Each of a gripper's two jaws is a pair of identical flat plates, and the right jaw uses the left one's plates turned over. That makes 200 a year. Design the plate for the left jaw.

Datum is the pivot on the toothed driven link; y points forward, and the other jaw lies toward −x. A second pivot, on the guide links, is at (−11, 22). At both, an M3 screw clamps the plates tight; the links do the turning. With the jaws shut, the datum stands 17.4 mm from the plane where they meet.

A rubber pad, 21 long, 6 wide and 1.5 thick, is glued across both plates' edges as the gripping face. Objects are up to 40 mm across and weigh up to 100 g. If the servo stalls, each jaw presses with 15 N when nearly shut and about 21 N on the widest object. The tips should still grip when the joints give a little.

Two pivots fix the plate's angle, so its edge can be the gripping face. I cut it by laser from 3 mm acrylic; a pair makes the 6 mm that the pad needs, and the shape works either way up.

The face lies at x −15.9 at its tip. With 1.5 mm of rubber that comes to 17.4, so the pads just meet when shut. The edge has 1 degree of toe-in, so the tips touch first and still hold when the joints give.

The plate reaches 54 mm forward, which puts the whole pad ahead of the second pivot. Both pivot holes are 3.1 mm, close on the clamped screws, with a radius of 5.3 round them.

Between pivots and pad the plate is about 15 mm wide, then tapers to a tip of 2.5 mm radius that can reach between things.

The model, in FreeCAD:

```python
"""Jaw. The left jaw about its pin in the toothed link; turned over, it is the right one."""

import math
import FreeCAD as App
import Part
from FreeCAD import Vector

THIN = 3
PIVOT_HOLE = 3.1
MODULE = 2
GEAR_TEETH = 16
GEAR_X, GUIDE_X = MODULE * GEAR_TEETH / 2, 5
GEAR_Y, GUIDE_Y = 44, 66
JAW_R = 5.3
JAW_L = 54
JAW_FACE = 17.4
PAD, TOE_IN, JAW_TIP_R = (21, 2 * THIN, 1.5), 1, 2.5  # the rubber on each jaw; its tip leans in, so that it grips there too


def toward(start, length, angle):
    """The point that lies length from start, at angle."""
    return start[0] + length * math.cos(math.radians(angle)), start[1] + length * math.sin(math.radians(angle))


PAD_END = (PAD[2] - JAW_FACE, JAW_L - JAW_TIP_R)  # on the left jaw


def around(*circles):
    """An outline that runs anticlockwise round circles (x, y, r) on their tangents; r = 0 is a corner, r < 0 a hollow."""
    pairs = list(zip(circles, circles[1:] + circles[:1]))
    normals = [math.degrees(math.atan2(b[1] - a[1], b[0] - a[0]) - math.acos((a[2] - b[2]) / math.dist(a[:2], b[:2]))) for a, b in pairs]
    edges = []
    for (a, b), before, after in zip(pairs, normals, normals[1:] + normals[:1]):
        start, end = Vector(*toward(a, a[2], before), 0), Vector(*toward(b, b[2], before), 0)
        edges.append(Part.LineSegment(start, end).toShape())
        sweep = (after - before) % 360 if b[2] > 0 else -((before - after) % 360)
        if b[2]:
            edges.append(Part.Arc(*[Vector(*toward(b, b[2], before + k * sweep / 2), 0) for k in range(3)]).toShape())
    return Part.Face(Part.Wire(edges))


def holes(d, points):
    return [Part.makeCylinder(d / 2, THIN, Vector(x, y, 0)) for x, y in points]


guide = (GUIDE_X - GEAR_X, GUIDE_Y - GEAR_Y)
outline = around((0, 0, JAW_R), (guide[0] + 5, guide[1] + 10, JAW_R), (*toward(PAD_END, JAW_TIP_R, TOE_IN), JAW_TIP_R), (*toward(PAD_END, PAD[0], TOE_IN - 90), 0), (*guide, JAW_R))
jaw = outline.extrude(Vector(0, 0, THIN))
jaw = jaw.cut(holes(PIVOT_HOLE, [(0, 0), guide]))

result = jaw
Part.show(result)
```
